A vertical-shaft petrol engine and an alternator stand over a mower deck, with their belt drive between them and the deck. Design what carries them. Datum: crankshaft axis and the deck's top; x runs rearward.

- Engine: 34 kg, up to 31 N m, mounting face at 72 mm height, 60 mm pilot, four M8 threads at x and y = ±90 mm.
- Alternator: 6.5 kg, on the same face at x = 226 mm. It has a 50 mm nose and M8 bolts at y = ±88 mm, and must slide 20 mm forward and 25 mm back.
- Belt drive: pulleys up to 124 mm across, reaching 63 mm above the deck.
- Deck bolts: M8 at x = −95, 105 and 290 mm, y = ±157 mm.

Grass must stay out of the belt. The deck tilts to 45° and shakes. Yearly need: 300.

The belt needs a tunnel, and a top hat gives one in a single sheet. It is 4 mm S235, laser-cut and bent, which suits 300 a year without press tools.

The top is 256 mm wide, with its upper face 72 mm above the deck. Its underside is at 68 mm, 5 mm above the highest pulley hub. The side walls run unbroken for 437 mm and carry the weight straight down to feet that reach ±172 mm, with six 9 mm bolt holes.

The engine centres in a 60.4 mm hole. The alternator's nose and bolts have slots along x for its 45 mm of travel, so it can be moved to fit and tighten the belt. At each end a flap folds down to 2 mm above the deck and shuts most of the tunnel against grass. The tunnel is 248 mm wide inside: a flap of 228 mm would leave 10 mm open at either side, and cut grass could reach the belt there. So each flap is 244 mm wide below its bend, which leaves slits of 2 mm along the edges. The bends still leave a hole at each corner of a flap, about 7 mm across at the top and 5 mm at the deck; these are filled with sealant once the mount is bolted down. The top is open too: the alternator's bolt slots are 9 mm wide and 63 mm long, and its 26 mm ears leave 37 mm of each uncovered. That must be taped over whenever the belt has been tightened.

CAD program (CadQuery, mm):

```python
"""Engine mount, drawn where it stands in the machine: the crankshaft's axis is at x = -85, y = 0 and the deck's top at z = 175."""

import math
import cadquery as cq

SIDES = (-1, 1)
CLEAR = {3: 3.4, 4: 4.5, 5: 5.5, 6: 6.6, 8: 9, 10: 11, 12: 13.5, 16: 17}  # clearance hole for each thread
BEND_R = {1: 1, 1.5: 1.5, 2: 2.5, 3: 4, 4: 5, 5: 6, 6: 8}  # inside radius for each sheet thickness
DECK_TOP = 175
ROTOR_X = -85
MOUNT_Z, MOUNT_T, MOUNT_X, MOUNT_Y, MOUNT_FOOT, MOUNT_BOLT_Y = 247, 4, (-205, 232), 128, 172, 157
MOUNT_BOLT_X, ENGINE_BOLT, ENGINE_PILOT = (-180, 20, 205), 90, 60
PULLEY_D = 118
SMALL_PULLEY_D = 75
BELT_L = 757
BELT_RUNS = BELT_L - math.pi * (PULLEY_D + SMALL_PULLEY_D) / 2
BELT_C = (BELT_RUNS + math.sqrt(BELT_RUNS ** 2 - 2 * (PULLEY_D - SMALL_PULLEY_D) ** 2)) / 4
ALT_X = ROTOR_X + BELT_C
ALT_EAR = 88
ALT_NOSE = 50
ALT_SLIDE = (-20, 25)  # to fit the belt, to take it up

MOUNT_HOLES = [(x, s * MOUNT_BOLT_Y) for x in MOUNT_BOLT_X for s in SIDES]
ENGINE_HOLES = [(ROTOR_X + a * ENGINE_BOLT, b * ENGINE_BOLT) for a in SIDES for b in SIDES]

low, high = MOUNT_X
inner = BEND_R[MOUNT_T]
outer = inner + MOUNT_T
bend_y, bend_z = MOUNT_Y - outer, MOUNT_Z - outer  # axis of the bend between wall and top
foot_y, foot_z = MOUNT_Y + inner, DECK_TOP + outer  # axis of the bend between foot and wall

# top, walls and feet
mount = (
    cq.Workplane("YZ", origin=(low, 0, 0))
    .moveTo(0, MOUNT_Z - MOUNT_T)
    .lineTo(bend_y, MOUNT_Z - MOUNT_T)
    .tangentArcPoint((MOUNT_Y - MOUNT_T, bend_z), relative=False)
    .lineTo(MOUNT_Y - MOUNT_T, foot_z)
    .tangentArcPoint((foot_y, DECK_TOP), relative=False)
    .lineTo(MOUNT_FOOT, DECK_TOP)
    .lineTo(MOUNT_FOOT, DECK_TOP + MOUNT_T)
    .lineTo(foot_y, DECK_TOP + MOUNT_T)
    .tangentArcPoint((MOUNT_Y, foot_z), relative=False)
    .lineTo(MOUNT_Y, bend_z)
    .tangentArcPoint((bend_y, MOUNT_Z), relative=False)
    .lineTo(0, MOUNT_Z)
    .close()
    .extrude(high - low)
    .faces(">Y").edges("|Z").fillet(5)
    .mirror("XZ", union=True)
)

# the top stops short at each end, where the flaps are bent down
for x in (low, high - inner):
    mount = mount.cut(
        cq.Workplane("XY", origin=(x, 0, bend_z)).box(inner, 2 * MOUNT_Y + 2, outer + 1, centered=(False, True, False))
    )

# a flap at each end against grass, 2 mm clear of walls and deck; sealant fills its corners
flap = (
    cq.Workplane("XY", origin=(low - MOUNT_T, 0, DECK_TOP + 2))
    .box(MOUNT_T, 2 * (MOUNT_Y - MOUNT_T - 2), bend_z - DECK_TOP - 2, centered=(False, True, False))
    .edges("|X and <Z").fillet(4)
)
bend = (
    cq.Workplane("XZ")
    .moveTo(low, bend_z - MOUNT_T)
    .lineTo(low, bend_z)
    .tangentArcPoint((low + inner, MOUNT_Z - MOUNT_T), relative=False)
    .lineTo(low + outer, MOUNT_Z - MOUNT_T)
    .lineTo(low + outer, MOUNT_Z)
    .lineTo(low + inner, MOUNT_Z)
    .tangentArcPoint((low - MOUNT_T, bend_z), relative=False)
    .lineTo(low - MOUNT_T, bend_z - MOUNT_T)
    .close()
    .extrude(bend_y, both=True)
)
flap = flap.union(bend)
mount = mount.union(flap).union(flap.mirror("YZ", ((low + high) / 2, 0, 0)))

# the alternator slides back to tension the belt
slide = ALT_SLIDE[1] - ALT_SLIDE[0]
slot_x = ALT_X + sum(ALT_SLIDE) / 2
top_holes = (
    cq.Workplane("XY", origin=(0, 0, MOUNT_Z))
    .pushPoints([(ROTOR_X, 0)]).circle(ENGINE_PILOT / 2 + 0.2)
    .pushPoints(ENGINE_HOLES).circle(CLEAR[8] / 2)
    .pushPoints([(slot_x, 0)]).slot2D(slide + ALT_NOSE + 1, ALT_NOSE + 1)
    .pushPoints([(slot_x, s * ALT_EAR) for s in SIDES]).slot2D(slide + 2 * CLEAR[8], CLEAR[8])
    .extrude(-MOUNT_T)
)
foot_holes = (
    cq.Workplane("XY", origin=(0, 0, DECK_TOP))
    .pushPoints(MOUNT_HOLES).circle(CLEAR[8] / 2)
    .extrude(MOUNT_T)
)

result = mount.cut(top_holes).cut(foot_holes)
```
